Seated trainees work a welding jig by three hand-lever air valves, and this part holds them, one above the other, beside the work. It stands on a 12 mm foot plate through which two M6 screws come up, 40 mm apart; counted from the foot's top and from the left screw, the valves' middles lie 106, 221 and 339 mm up, and each valve is held by two M4 screws, 20 mm above and below its middle and 4 mm to the right. The valve bodies are 34 mm wide, from 3 mm left to 31 mm right, a hand may push a lever with 60 N in any direction, and someone may lean on this part with 500 N, 441 mm up. One is needed for each of 200 jigs a year.

Three flat valves in a column want a flat plate on edge. I cut it by laser from 12 mm 6061, 68 mm wide at the foot. It narrows above the middle valve but is still wider than the top valve's body.

The thickness comes from the bottom edge, where two M6 threads go in, 15 mm deep, with 3 mm of metal on each side. It also lets the valves' M4 screws grip 6 mm of thread, so they need no nuts.

On the foot's two screws alone the plate would miss the 500 N lean: 500 × 441 / 6 = 37 kN overloads both, which in class 8.8 bear 23 kN together. So a 160 mm length of 50 × 12 mm aluminium flat bar stands upright behind it, its 12 mm edge against the plate. Two countersunk M6 screws hold it, midway between the foot's screws and 25 and 145 mm up; they go in before the valves. A third M6 screw comes up through the foot into the bar, 35 mm behind the plate. I ask the foot's designer for that screw's countersunk hole, and for the bar with its three M6 threads, 15 mm deep.

Leaned on from behind, the post tips about its front edge; the third screw's lever is 47 mm, so the pull falls to 500 × 441 / 47 = 4.7 kN, which one M6 bears. Leaned on from the front, it tips about the bar's back edge, 56 mm from the foot's two screws, which share 500 × 441 / 56 = 3.9 kN.

Across its thin direction the plate now bends most at the bar's upper screw, where its countersink leaves 54.6 mm of width. The lean makes 500 × 296 = 148 N m there, or 113 N/mm², and 6061-T6 yields at 240. A hand's 60 N at the top valve makes 60 × 194 = 11.6 N m, or 9 N/mm², and the valve gives by about 0.3 mm.

The plate runs on to 491 mm, where it is 24 mm wide; that tip carries nothing. The cut edges are chamfered 0.3 mm on both faces, though the program draws them square, because hands pass them all day, and the plate is anodised.

CAD program (CadQuery, mm):

```python
"""Valve post, drawn in its place on the jig: z counts up from the floor, the foot's top is z = 359, the left foot screw stands at x = 90, and the valves lie against the face y = -255."""

import cadquery as cq

PITCH = {4: 0.7, 6: 1.0}
TAP_DRILL = {4: 3.3, 6: 5.0}
CLEARANCE = {4: 4.5, 6: 6.6}
SUNK_HEAD = 2.24
DRILL_POINT = 0.3


def tapped(m, depth):
    """The metal that a blind tapped hole takes away, from its mouth at the origin up along Z."""
    r, small = m / 2, TAP_DRILL[m]
    # How deep the full diameter of the drill goes under a tap
    end = depth + 3 * PITCH[m]
    return (
        cq.Workplane("XZ")
        .polyline([(0, 0), (r, 0), (r, depth), (small / 2, depth), (small / 2, end), (0, end + DRILL_POINT * small)])
        .close()
        .revolve(360, (0, 0, 0), (0, 1, 0))
    )


TABLE_TOP = 335
SUB_TOP = TABLE_TOP + 12

POST_Y, POST_FOOT_TOP, VALVE_X, VALVES = -255, SUB_TOP + 12, 104, (465, 580, 698)
THICK = 12
POST_SCREWS = [(90, POST_Y + 6), (130, POST_Y + 6)]
VALVE_SCREWS = [(VALVE_X - 10, z + v) for z in VALVES for v in (-20, 20)]
# They hold the flat bar that braces the post from behind
POST_BAR_SCREWS = [(110, POST_FOOT_TOP + 25), (110, POST_FOOT_TOP + 145)]

valve_face = cq.Workplane("XZ", origin=(0, POST_Y, 0))

post = (
    cq.Workplane("XZ", origin=(0, POST_Y + THICK, 0))
    .polyline([(76, POST_FOOT_TOP), (144, POST_FOOT_TOP), (144, 630), (100, 850), (76, 850)])
    .close()
    .extrude(THICK)
    .copyWorkplane(valve_face)
    .pushPoints(POST_BAR_SCREWS)
    .cskHole(CLEARANCE[6], SUNK_HEAD * 6, 90)
    .copyWorkplane(valve_face)
    .pushPoints(VALVE_SCREWS)
    .hole(4)
)

# The foot screws are 25 long and clamp 12 before their thread grips
foot_tap = tapped(6, 25 - 12 + 2 * PITCH[6])
for x, y in POST_SCREWS:
    post = post.cut(foot_tap.translate((x, y, POST_FOOT_TOP)))

result = post
```
